At the front of a test actuator a plate ties two guide rods to the piston rod, so that the guides carry the weight and the piston rod only pushes and pulls.

Measure from the stroke axis. The guide rods' centres are 105 mm above and 80 mm below. Each rod is 20 mm thick and ends in a 15.97 mm spigot, 4 mm long, with an M10 thread 28 mm deep. Behind the plate, on the axis, is a load cell whose 30 mm hub has an M16 x 1.5 thread. A 16 mm stud comes from the front through a 78 mm steel disc and the plate into that hub, and carries 2.5 kN both ways.

A side load of 110 N acts 128 mm ahead of the plate's rear face. The piston rod may lie a few tenths off the guides' line. Mass here disturbs the force reading at every reversal. 20 a year.

Mass ahead of the cell counts, so the plate is 6061-T6: 229 x 90 x 20 mm weigh 1.1 kg, against 3.2 kg in steel. The stud clamps it straight between disc and hub, so the 2.5 kN doesn't bend it. The side load gives 110 N × 128 mm = 14 N m, which passes into the two rods as about 7 N m of bending each.

Both rods sit in 16 mm seats, 4.5 mm deep, which only place them: with 0.03 mm of play, a 4 mm spigot could lean 0.4°. The rods stay parallel because their shoulders are drawn against the plate's rear face, so that face is milled flat in the same set-up that bores the seats. M10 screws come from the front, their heads sunk 10.5 mm. That leaves 5 mm under each head, which is what sets the 20 mm thickness. The plate runs 22 mm past each rod's centre.

The stud's hole is 17 mm, half a millimetre free all round. The stud is tightened with the rod run in, and the plate then settles where rod and guides agree.

The plate is milled, tumbled and anodised with the seats masked.

CAD program (build123d, mm):

```python
"""Front plate."""

import math
from dataclasses import dataclass
from build123d import *

RIGHT = (1, 0, 0)
LEFT = (-1, 0, 0)
UP = (0, 0, 1)
CUT = Mode.SUBTRACT
CLEAR = {3: 3.4, 4: 4.5, 5: 5.5, 6: 6.6, 8: 9, 10: 11, 12: 13}
LEAD_IN = 0.5


@dataclass(frozen=True)
class Bore:
    """A hole from the point `at` along `way`. With a pitch it is tapped `thread` deep; seat is a counterbore (d, depth), sink a 90 degree mouth."""

    at: tuple
    way: tuple
    d: float
    depth: float
    pitch: float = 0
    thread: float = 0
    seat: tuple = (0, 0)
    sink: float = 0
    blind: bool = False
    fit: bool = False

    @property
    def core(self):
        return round(self.d - self.pitch + 0.001, 1) if self.pitch else self.d


PLATE_R = 2
GUIDE_ZS = (-80, 105)
GUIDE_SPIGOT = (16, 4)
BOSS = 44
FRONT_PLATE_T = 20
FRONT_PLATE_W = 90
GUIDE_SCREWS = [Bore((FRONT_PLATE_T, 0, z), LEFT, CLEAR[10], FRONT_PLATE_T, seat=(18, 10.5)) for z in GUIDE_ZS]
GUIDE_SEATS = [Bore((0, 0, z), RIGHT, CLEAR[10], GUIDE_SPIGOT[1] + 0.5, seat=(GUIDE_SPIGOT[0], GUIDE_SPIGOT[1] + 0.5), fit=True) for z in GUIDE_ZS]
PLATE_EYE = Bore((0, 0, 0), RIGHT, 17, FRONT_PLATE_T)  # the stud is tightened with the rod run in, which lines up rod and guide


def aim(at, way):
    """The place at a point whose z axis points along `way`."""
    return Plane(origin=at, z_dir=way).location


def outline(plane, points):
    """A closed sketch through (u, v), or (u, v, radius) at a round corner."""
    with BuildSketch(plane) as sketch:
        Polygon(*[p[:2] for p in points], align=None)
        for u, v, radius in (p for p in points if len(p) == 3):
            fillet(sketch.vertices().sort_by_distance((u, v, 0))[0], radius)
    return sketch.sketch


def frame(u0, u1, v0, v1, radius):
    return [(u0, v0, radius), (u1, v0, radius), (u1, v1, radius), (u0, v1, radius)]


def across(x):
    """The plane square to x; its sketch axes are y and z."""
    return Plane.YZ.offset(x)


def turn(profile, at=(0, 0, 0), way=UP, mode=Mode.ADD):
    """Revolves (diameter, z) points about the line through `at` along `way`."""
    section = outline(Plane.XZ, [(d / 2, *rest) for d, *rest in profile])
    revolve(aim(at, way) * section, Axis(at, way), mode=mode)


def drill(bores):
    for b in bores:
        wide, deep = b.seat
        mouth = [(wide, 0), (wide, deep), (b.d, deep)] if wide else [(b.sink, 0), (b.d, (b.sink - b.d) / 2)] if b.sink else [(b.d, 0)]
        if wide and b.fit:
            mouth[:1] = [(wide + 2 * LEAD_IN, 0), (wide, LEAD_IN)]
        wall = [(b.d, b.thread), (b.core, b.thread), (b.core, b.depth)] if b.thread and b.thread < b.depth else [(b.d, b.depth)]
        point = b.core / 2 / math.tan(math.radians(70)) if b.blind else 0
        points = [(0, 0), *mouth, *wall, (0, b.depth + point)]
        turn([p for k, p in enumerate(points) if p != points[k - 1]], b.at, b.way, CUT)


width = FRONT_PLATE_W
bottom = GUIDE_ZS[0] - BOSS / 2
top = GUIDE_ZS[1] + BOSS / 2
thickness = FRONT_PLATE_T
bores = [*GUIDE_SCREWS, *GUIDE_SEATS, PLATE_EYE]

with BuildPart() as plate:
    extrude(outline(across(0), frame(-width / 2, width / 2, bottom, top, PLATE_R)), thickness)
    drill(bores)

result = plate.part
```
